Closing the front of a robot's connector box, this part carries all of its sockets. The box is 291 mm high. Its top and bottom plates, 12.7 mm thick, have a flat front edge 209 mm wide, then slope back 34° to side walls 400 mm apart. Each sloping edge has M5 threads 23.5 and 93.5 mm from the corner. A foam seal behind the cover runs all round and is squeezed from 5 to 3.5 mm. From the middle of the lower edge, the power socket needs a 35 × 112 mm opening at 198 mm height, with M4 screws on 32 × 130 mm. One M22 socket and two M22 blanking plugs sit 70 mm to the right, at 144, 198 and 246 mm, and an M8 earth screw 58 mm to the right at 80 mm. Dusty hall; heavy plugs are pulled by hand. 40 a year.

Every opening sits in one flat sheet, so the laser cuts them all before the two bends are made. The material is S235, 3.04 mm thick.

The thickness comes from the seal and the plugs. There are screws only along the top and bottom edges, so the sheet has to press the foam evenly over the 278 mm between them, and it must not flex when someone pulls the power plug. The two 34° bends help, since they run the full height and stiffen it in that direction.

Eight 5.5 mm holes take the M5 screws, 6.35 mm from the edges, at the middle of the plates behind. The round holes are 22.5 mm. The earth screw gets a thread in the sheet, but 3 mm is little for M8, so it also takes a nut behind.

The part in CadQuery (millimetres):

```python
"""Box cover. Its front looks toward -y, with the middle of the sheet at y = -500; z = 0 is at half its height, 145.5 above the lower edge.
The heights in the constants count from the foot of the robot's base, 42 below that edge."""

from math import atan2, cos, degrees, radians, sin, tan
import cadquery as cq

SIDES = (1, -1)
CLEAR = {4: 4.5, 5: 5.5}
BOX_SHEET, BOX_DECK_T, BOX_Z = 3.04, 12.7, (42, 333)
BOX_HALF, BOX_SHOULDER, BOX_NOSE_HALF, BOX_FRONT = 200, -436, 105, -500
BEND_R = 4
POWER_SOCKET_AT, DATA_SOCKET_AT, BLANK_CAPS_AT, EARTH_AT = (0, 240), (70, 186), [(70, 288), (70, 240)], (58, 122)
POWER_HOLES = (32, 130)
POWER_WINDOW = (35, 112)

BOX_HEIGHT = BOX_Z[1] - BOX_Z[0]
BOX_MIDDLE = sum(BOX_Z) / 2
BOX_FACET = degrees(atan2(BOX_SHOULDER - BOX_FRONT, BOX_HALF - BOX_NOSE_HALF))


def on_cover(x, z):
    return x, z - BOX_MIDDLE


def skin(side):
    """Corners of one face of the sheet, in x and y; side 1 is the inside."""
    off, facet = side * BOX_SHEET / 2, radians(BOX_FACET)
    end = (BOX_HALF - off * sin(facet), BOX_SHOULDER + off * cos(facet))
    nose = (BOX_NOSE_HALF - off * tan(facet / 2), BOX_FRONT + off)
    return [(-end[0], end[1]), (-nose[0], nose[1]), nose, end]


# A bent sheet whose bends run along z
cover = (
    cq.Workplane("XY", origin=(0, 0, -BOX_HEIGHT / 2))
    .polyline(skin(1) + skin(-1)[::-1])
    .close()
    .extrude(BOX_HEIGHT)
    .edges("|Z").edges(">>Y[1]").fillet(BEND_R)
    .edges("|Z").edges("<Y").fillet(BEND_R + BOX_SHEET)
)

# Sockets and earth stud in the front
front = cq.Workplane("XZ", origin=(0, BOX_FRONT - BOX_SHEET / 2, 0))
cover = (
    cover.copyWorkplane(front)
    .moveTo(*on_cover(*POWER_SOCKET_AT))
    .rect(*POWER_WINDOW)
    .cutBlind(-4)
    .moveTo(*on_cover(*POWER_SOCKET_AT))
    .rect(*POWER_HOLES, forConstruction=True)
    .vertices()
    .hole(CLEAR[4])
    .pushPoints([on_cover(*at) for at in [DATA_SOCKET_AT, *BLANK_CAPS_AT]])
    .hole(22.5)
    .pushPoints([on_cover(*EARTH_AT)])
    .hole(8)
)

# Screws into the edges of the two decks
screw_z = (BOX_HEIGHT - BOX_DECK_T) / 2
for side in SIDES:
    turn = radians(side * BOX_FACET)
    facet = cq.Plane(
        origin=(side * BOX_NOSE_HALF, BOX_FRONT, 0),
        xDir=(cos(turn), sin(turn), 0),
        normal=(sin(turn), -cos(turn), 0),
    )
    screws = (
        cq.Workplane(facet)
        .workplane(offset=-4)
        .pushPoints([(side * along, z) for along in (24, 94) for z in (-screw_z, screw_z)])
        .circle(CLEAR[5] / 2)
        .extrude(8)
    )
    cover = cover.cut(screws)

result = cover
```
